Charging current of 5 A must pass from a contact knob on a mower's cover to a lead beneath, through an 8 mm thick plastic strip with a hexagonal hole 16.3 mm across flats. The knob has a 9 mm shoulder, which must come to rest 2 mm above the strip, and below it an M6 stud 10 mm long whose first 1.5 mm has no full thread; the lead ends in a 1 mm thick ring terminal, 16 mm across, held from below by an M6 x 8 screw. The piece takes the knob's tightening torque and an upward pull of 130 N when the mower is lifted by its cover; it works in damp air, and 600 are needed a year.

One piece of brass carries the current, holds both threads and stops itself turning. C360 conducts well, resists damp and turns quickly from bar.

A boss 10 mm high goes up through the strip and ends 2 mm above it, where the knob's shoulder seats metal to metal. It is milled to a 16 mm hexagon, which takes the tightening torque in the strip's hole. Below the strip a 24 mm flange, 8 mm thick, takes the upward pull and gives the terminal a flat face.

An M6 thread runs right through. The stud comes 10 mm down and the terminal's screw 7 mm up, so a total length of 18 mm keeps them 1 mm apart and both can be tightened fully. A counterbore of 6.4 mm, 3 mm deep, at the top clears the stud's run-out; without it the knob would jam before its shoulder touched.

The part in build123d (millimetres):

```python
"""Terminal bush. Its hexagon keys it into the guide strip. The knob screws into its top, and the charging lead's terminal is clamped under it."""

import math
from build123d import *

TERMINAL_HEX, TERMINAL_FLANGE, TERMINAL_TOP, TERMINAL_RELIEF = 16, 8, 10, (6.4, 3)  # the relief takes the run-out of the knob's thread
TERMINAL_BUSH = [(3, -TERMINAL_FLANGE), (12, -TERMINAL_FLANGE, 0.5), (12, 0, 0.3), (9, 0), (9, TERMINAL_TOP, 1.5), (3, TERMINAL_TOP)]


def outline(profile):
    """A turned profile with its chamfers worked out."""
    points = []
    for before, (r, z, *chamfer), after in zip(profile[-1:] + profile, profile, profile[1:] + profile[:1]):
        corner = Vector(r, z)
        cut = [corner + (Vector(*p[:2]) - corner).normalized() * chamfer[0] for p in (before, after)] if chamfer else [corner]
        points += [(p.X, p.Y) for p in cut]
    return points


def turned(profile):
    with BuildPart() as part:
        with BuildSketch(Plane.XZ):
            Polygon(*outline(profile), align=None)
        revolve(axis=Axis.Z)
    return part.part


def ring(bore, d, z0, z1, chamfer=0):
    edge = (chamfer,) if chamfer else ()
    inner = edge if bore else ()
    return turned([(bore / 2, z0, *inner), (d / 2, z0, *edge), (d / 2, z1, *edge), (bore / 2, z1, *inner)])


def prism(face, z0, z1):
    return Solid.extrude(Pos(0, 0, z0) * face, (0, 0, z1 - z0))


def hexagon(across_flats, z0, z1):
    r = across_flats / math.sqrt(3)
    return prism(Face(Wire.make_polygon([(r * math.cos(k * math.pi / 3), r * math.sin(k * math.pi / 3)) for k in range(6)])), z0, z1)


with BuildPart() as bush:
    add(turned(TERMINAL_BUSH))
    add(ring(0, 24, 0, TERMINAL_TOP) - hexagon(TERMINAL_HEX, 0, TERMINAL_TOP), mode=Mode.SUBTRACT)
    add(ring(0, TERMINAL_RELIEF[0], TERMINAL_TOP - TERMINAL_RELIEF[1], TERMINAL_TOP), mode=Mode.SUBTRACT)

result = bush.part
```
